- Three motor leads, each 2.4 mm thick and 3 mm apart, leave a combat robot's weapon motor sideways. They must not touch its spinning bell.
- Datum: the motor's axis at the deck's surface; x rearward, y to the robot's right, z up, in mm. The leads leave to the left.
- Bell: 33 diameter, turning at up to 19,200 rpm, top at z 1.5.
- Two hexagon posts, 5.5 across flats and 8 high, stand at (-12.2, -22.5) and (11.2, -20.3). Their flats may stop at any angle.
- A flat motor plate is screwed on top of the posts, at z 8.
- The leads cross between the posts with their centres at z 5.1.
- The motor, with its leads attached, is fitted after the guard.
- Hits shake it hard, but it carries no set load.
- Quantity: three a year.

The posts and the plate can hold this piece, so it needs no screws of its own. Two flat ears, 1.2 mm thick, drop over the posts. Their 6.6 mm holes are round and clear the hexagon's corners (6.35 mm) at any angle. The guard is 7.8 mm high, which leaves 0.2 mm under the plate: it is trapped but never stops the plate from seating.

Between the ears stands a 15 x 5 mm block with a notch 10.5 mm wide. The three leads take up 8.4 mm of that. The notch is open at the top, because the leads arrive with the motor and have to be laid in from above; the plate then closes it. Its floor is at 3.4 mm, 1.9 mm above the bell's top. The floor's corners are rounded, but the edges at the notch's two ends, where the leads can chafe, are drawn square: they must be rounded to 0.5 mm, with a file if need be, before the guard is fitted.

PA12 insulates and is light. The piece is powder-printed with its ears down.

CAD program (build123d, mm):

```python
"""Lead guard. Sits between the left posts and keeps the leads off the motor's bell."""

from build123d import *

GAP = 0.2  # between a print and its neighbour
MOTOR_X = 114.5
POSTS = [(102.3, 22.5), (125.7, 20.3)]
POST_H = 8
UP = (Align.CENTER, Align.CENTER, Align.MIN)

(front_x, front_y), (rear_x, rear_y) = [(x - MOTOR_X, -y) for x, y in POSTS]
with BuildPart() as guard:
    with BuildSketch(Plane.XY.offset(POST_H - GAP)):
        SlotArc(Edge.make_line((front_x, front_y), (rear_x, rear_y)), 8.6)
        with Locations((front_x, front_y), (rear_x, rear_y)):  # round, so that the posts may stop at any angle
            Circle(6.6 / 2, mode=Mode.SUBTRACT)
    extrude(amount=-1.2)
    with Locations((-0.5, -21.7)):
        Box(15, 5, POST_H - GAP, align=UP)
    with BuildSketch(Plane.XZ):  # the leads are laid in from above, and the plate closes the notch
        with Locations((0, POST_H)):
            RectangleRounded(10.5, 9.2, 1.7)
    extrude(amount=30, mode=Mode.SUBTRACT)

result = guard.part
```
